Fingers turn this part to press a spring blade onto its post and so clamp two microplates in a heated shaker. With the post's top as z 0, the blade is 0.6 mm thick with a 6.3 mm hole; beneath it the post has a 9 mm socket down to z -5.5, holding a lifting spring of 7.5 mm inside diameter, then an M4 x 0.7 thread to z -16.5, with a heater at z -17. It takes up to 0.12 N m to tighten, must stay in its thread when backed off eleven turns, and at six turns must still pass under a lid at z 12. The blade lies flat for 14.6 mm across the post, then its two arms rise to about z 7, with 19.4 mm between them. The plates leave 26 mm of width. Plan for 1,500 a year and ethanol wiping.

The lid sets the head's height. Six turns lift it 4.2 mm and the blade adds 0.6 mm, so a 6 mm head ends at z 10.8 and clears by 1.2 mm. At 15 mm diameter, it clears the blade's arms by 2.2 mm a side, and 0.12 N m needs 16 N at the rim, shared between thumb and finger. On a smooth rim each would have to pinch with 27 N at a friction of 0.3, and with 53 N at 0.15, as in a glove wet with ethanol, which is too much for many hands. So the rim has a straight knurl of 0.8 mm pitch, 15 mm over its crests. Skin or glove sinks between the teeth and pushes on their 45° flanks. Even at 0.15 a flank holds 1.15 / 0.85 = 1.35 times the pinch that bears on it, so 6 N there carries each finger's 8 N. The grooves are 0.35 mm deep and run out in the head's bevels, clear of the blade.

Below the head, a 6 mm shank 4 mm long centres the blade and passes down inside the spring. It stops about 2 mm above the socket's floor, so the head always lands on the blade first.

The M4 stud reaches 17 mm below the head, to z -16.4, nearly as deep as the heater allows. Eleven turns withdraw it 7.7 mm and leave about 3 mm engaged. A relief between shank and thread gives the threading tool room to run out.

I turn it from C360 brass, which runs well in the post's thread, and plate it with nickel against wear and cleaning.

The model, in build123d:

```python
"""Clamp knob. Here z 0 is the head's underside, 0.6 mm above the post's top when the knob is tight."""

from build123d import *

KNOB_D = 15
KNOB_H = 6
KNOB_SHANK = 6
KNOB_SHANK_L = 4
KNOB_STUD = 17
KNURL_TEETH = 59  # straight knurl of 0.8 mm pitch
KNURL_CUT = 0.5  # side of the square that cuts each groove, corner first, 0.35 mm deep


def turned(*points):
    """A solid of revolution about z, from its (radius, z) outline."""
    with BuildPart() as body:
        with BuildSketch(Plane.XZ):
            Polygon(*points, align=None)
        revolve(axis=Axis.Z)
    return body.part


head, shank = KNOB_D / 2, KNOB_SHANK / 2

with BuildPart() as grooves:
    with BuildSketch():
        with PolarLocations(head, KNURL_TEETH):
            Rectangle(KNURL_CUT, KNURL_CUT, rotation=45)
    extrude(amount=KNOB_H)

result = turned((0, -KNOB_STUD), (1.5, -KNOB_STUD), (2, 0.5 - KNOB_STUD), (2, -KNOB_SHANK_L - 1.5), (1.5, -KNOB_SHANK_L - 1.5), (1.5, -KNOB_SHANK_L), (shank, -KNOB_SHANK_L),
              (shank, 0), (head - 0.5, 0), (head, 0.5), (head, KNOB_H - 1), (head - 1, KNOB_H), (0, KNOB_H)) - grooves.part
```
